Our gazebo post is a hollow box, 140 mm square, glued from four 25 mm cedar boards, so its core is 90 × 90 mm. We need something inside its top end. Datum: the top of the post, on its axis.

- An M10 bolt crosses the whole post 30 mm down. A second one crosses 90 mm down, at right angles to the first.
- At each of these depths, at right angles to the bolt there, a 9.5 mm lag screw enters from an outer face and reaches 21.5 mm into the core.
- A steel plate lies on the post's top, and a stem in its middle brings down 2.2 kN of snow load.
- A roof beam, 30 mm thick, lies on each of the two outer faces, and can pull its bolt sideways with 2.3 kN.

The bolts are tightened hard. The core is closed for good, but the post lives outdoors. We need 8,000 a year.

The bolts decide this part. The beam's middle is 15 mm outside the post, so the wood at that face is pressed hardest. With only two 25 mm boards to bear on, 115 mm apart between their middles, the outer one takes 2,300 × 142.5 / 115 = 2,850 N, and a 10 mm bolt presses it with 2,850 / (10 × 25) = 11.4 MPa. Cedar starts to crush across the grain at about 3 MPa, and a 10 mm bolt ploughs through it at about 15 MPa. A solid core makes the bearing length 140 mm. The mean pressure is then 1.6 MPa, but so slim a bolt bends, and the pressure gathers at the outer face. At worst it reaches the 15 MPa there. The outer 2,300 / (10 × 15) = 15 mm of wood then carry the whole pull, and the bolt must bear 2,300 × (15 + 15 / 2) = 52 N·m. The next 2 × 19 mm of wood keep it from tilting, with 15 × 10 × 19 × 19 = 54 N·m, and one 25 mm board has no room for that. An M10 bolt of class 8.8, threaded all along, gives way at about 60 N·m, so the bolts must be of that class. The mouth of the hole can still dent at full load, but the wood behind it holds the bolt. The core also stops the boards from bowing in when the nuts are tightened.

I use cedar again, sawn from planed stock, with the grain upright like the boards', so that they move together and all four sides are long-grain glue faces. It stays bare for the glue.

The section is 90 × 90 mm. The top is flush with the post, so the stem's 2.2 kN stands on end grain at 0.3 MPa. The length is 200 mm, which leaves 110 mm of wood below the lower bolt.

The 11 mm bolt holes and 6.5 mm lag pilots are drilled once the post is glued, so they line up with the boards. The pilots go 25 mm into the block.

The model, in FreeCAD:

```python
"""Head block. The origin is on the floor, on the post's axis; the top of the post is at z = 2120."""

import FreeCAD as App
import Part
from FreeCAD import Vector

POST = 140
BOARD = 25
HEAD_BLOCK = 200
BEAM_Z = 2000
BEAM_H = 120
BOLT_ROWS = 60
M10_HOLE = 11
LAG_PILOT = (6.5, 50)
POST_TOP = BEAM_Z + BEAM_H
CORE = POST - 2 * BOARD
BEAM_MID = BEAM_Z + BEAM_H / 2

# the post's two outer faces, at the mid-height of the beams that lie on them
front = Vector(0, -POST / 2, BEAM_MID)
side = Vector(-POST / 2, 0, BEAM_MID)

row = Vector(0, 0, BOLT_ROWS / 2)
through_bolts = [
    Part.makeCylinder(M10_HOLE / 2, POST, front + row, Vector(0, 1, 0)),
    Part.makeCylinder(M10_HOLE / 2, POST, side - row, Vector(1, 0, 0)),
]
lag_d, lag_depth = LAG_PILOT
lag_screws = [
    Part.makeCylinder(lag_d / 2, lag_depth, front - row, Vector(0, 1, 0)),
    Part.makeCylinder(lag_d / 2, lag_depth, side + row, Vector(1, 0, 0)),
]

bottom = POST_TOP - HEAD_BLOCK

result = Part.makeBox(CORE, CORE, HEAD_BLOCK, Vector(-CORE / 2, -CORE / 2, bottom))
for hole in through_bolts + lag_screws:
    result = result.cut(hole)

Part.show(result)
```
